Under the end of a robot arm, a sprung foot strips vial caps off a needle, and this part guides the foot. Datum is the needle's axis and the arm's underside, z up, y toward the pivot. The arm is 28 mm wide with a round end; M3 threads lie at (±5, 24). The foot hangs on two Ø3 pins at (0, ±7.5) with Ø5 heads, which rest at z 8 when it is down, 44 mm below the arm. It rises 35 mm until its collar is stopped at z -2.5. Springs of 5.7 mm outside diameter surround the pins and push up at z 3.5, 7 N together. A scale 3 × 1 mm passes at y 13.2. Other parts leave 4.3 mm of radius round each pin above the arm's underside, save in front of the front pin, where the arm's end wall leaves 4 mm at z 0 and 3.86 mm at z 8. The foot's bore is 5 mm, the needle 1.3 mm. Solvent splashes; it comes off for cleaning. 1,500 a year.

Two bores must stay parallel in a thin part, so I mould it in glass-filled PA6. A plate 2.5 mm thick follows the arm's outline and stops the foot's collar. Two guides of 7.4 mm rise from it to z 8, inside the room they have. Each is bored 6.1 mm from below up to z 3.5, where the spring bears, which leaves a wall of just under 0.7 mm; it is thin for only 3.5 mm of height, so it fills. Above that, 4.5 mm of 3.1 mm bore guides the pin, and its end stops the pin's head. With 0.1 mm of play over 4.5 mm the foot, 50 mm below, can sway about 1.1 mm; the needle has 1.85 mm round it, so they don't touch. The plate has a 3 mm hole for the needle, a slot 0.3 mm clear round the scale and two screw holes.

The arm's end wall sets the guides' size. At 7.7 mm the front guide's tip would clear it by only 0.09 mm, less than the two mouldings can vary, and could jam there. At 7.4 mm it clears it by 0.24 mm, so it stays free with each moulding 0.1 mm out.

The model, in build123d:

```python
"""Needle carrier. The needle's axis is at x = y = 0; the arm's underside, z 0 in the brief, is at z = 134 here."""

import math
from build123d import *

WALL = 2.5
RIB_DRAFT = 0.6
ARM_L = 100
ARM_R = 14
ARM_BOTTOM = 134
CARRIER_SCREWS, HOLDER_SCREWS = ([(side * x, y - ARM_L) for side in (-1, 1)] for x, y in ((5, 24), (8, 8)))
PUSHER_PINS = [(0, side * 7.5) for side in (-1, 1)]
PIN_D = 3
PIN_GUIDE = 7.4  # the front guide's tip clears the arm's end wall by 0.24
GUIDE_ENDS = (137.5, 142)
SCALE_Y = 13.2
SCALE_W = 3
SCALE_T = 1
NEEDLE_TIP = 92
PUSHER_Z = NEEDLE_TIP - 2
PUSHER_T = 3
PUSHER_SPRING = dict(wire=0.38, outer=5.7, active_coils=19.5, free_length=66, fitted_length=GUIDE_ENDS[0] - PUSHER_Z - PUSHER_T)  # two give 2.7 to 7 N, and strip a vial's septum off the needle


def rect(left, right, low, high, radius=0):
    with BuildSketch() as sketch:
        with Locations(((left + right) / 2, (low + high) / 2)):
            RectangleRounded(abs(right - left), abs(high - low), radius) if radius else Rectangle(abs(right - left), abs(high - low))
    return sketch.sketch


def rects(width, height, points, radius=0):
    return Sketch([rect(a - width / 2, a + width / 2, b - height / 2, b + height / 2, radius).face() for a, b in points])


def discs(diameter, points=((0, 0),)):
    with BuildSketch() as sketch:
        with Locations(*points):
            Circle(diameter / 2)
    return sketch.sketch


def outline(*corners):
    """A polygon; a third number rounds that corner."""
    points = [corner[:2] for corner in corners]
    turning = sum(a[0] * b[1] - a[1] * b[0] for a, b in zip(points, points[1:] + points[:1]))
    with BuildSketch() as sketch:
        Polygon(*(points if turning > 0 else points[::-1]), align=None)
        for corner in corners:
            if len(corner) == 3:
                fillet(sketch.vertices().sort_by_distance((*corner[:2], 0))[0], corner[2])
    return sketch.sketch


def shifted(points, by):
    return [(a + by[0], b + by[1]) for a, b in points]


def prism(sketch, start, end, draft=0, along="z"):
    """A sketch drawn along x, y or z, whose own axes are the other two; with draft it narrows toward its end."""
    plane = {"x": Plane.YZ.offset(start), "y": Plane.XZ.offset(-start), "z": Plane.XY.offset(start)}[along]
    way = Vector(*((end - start) * (axis == along) for axis in "xyz"))
    solids = []
    for face in sketch.faces():
        if draft:
            small = face.outer_wire().offset_2d(-abs(end - start) * math.tan(math.radians(draft)), kind=Kind.INTERSECTION)
            solids.append(Solid.make_loft([plane * face.outer_wire(), Pos(way) * (plane * small)], ruled=True))
        else:
            solids.append(Solid.extrude(plane * face, way))
    return solids


def pad(sketch, start, end, draft=0, along="z"):
    add(prism(sketch, start, end, draft, along))


def pocket(sketch, start, end, draft=0, along="z"):
    add(prism(sketch, start, end, draft, along), mode=Mode.SUBTRACT)


def scale_section(play=0):
    return rects(SCALE_W + 2 * play, SCALE_T + 2 * play, [(0, SCALE_Y)])


bottom, screws = ARM_BOTTOM - WALL, shifted(CARRIER_SCREWS, (0, ARM_L))
with BuildPart() as carrier:
    pad(outline((-ARM_R, screws[0][1] + 5, 3), (-ARM_R, -ARM_R, ARM_R - 0.5), (ARM_R, -ARM_R, ARM_R - 0.5), (ARM_R, screws[0][1] + 5, 3)), bottom, ARM_BOTTOM)
    pad(discs(PIN_GUIDE, PUSHER_PINS), ARM_BOTTOM, GUIDE_ENDS[1], RIB_DRAFT)
    pocket(discs(PIN_D + 0.1, PUSHER_PINS) + discs(3) + discs(3.1, screws) + scale_section(0.3), bottom, GUIDE_ENDS[1])
    pocket(discs(PUSHER_SPRING["outer"] + 0.4, PUSHER_PINS), bottom, GUIDE_ENDS[0], RIB_DRAFT)

result = carrier.part
```
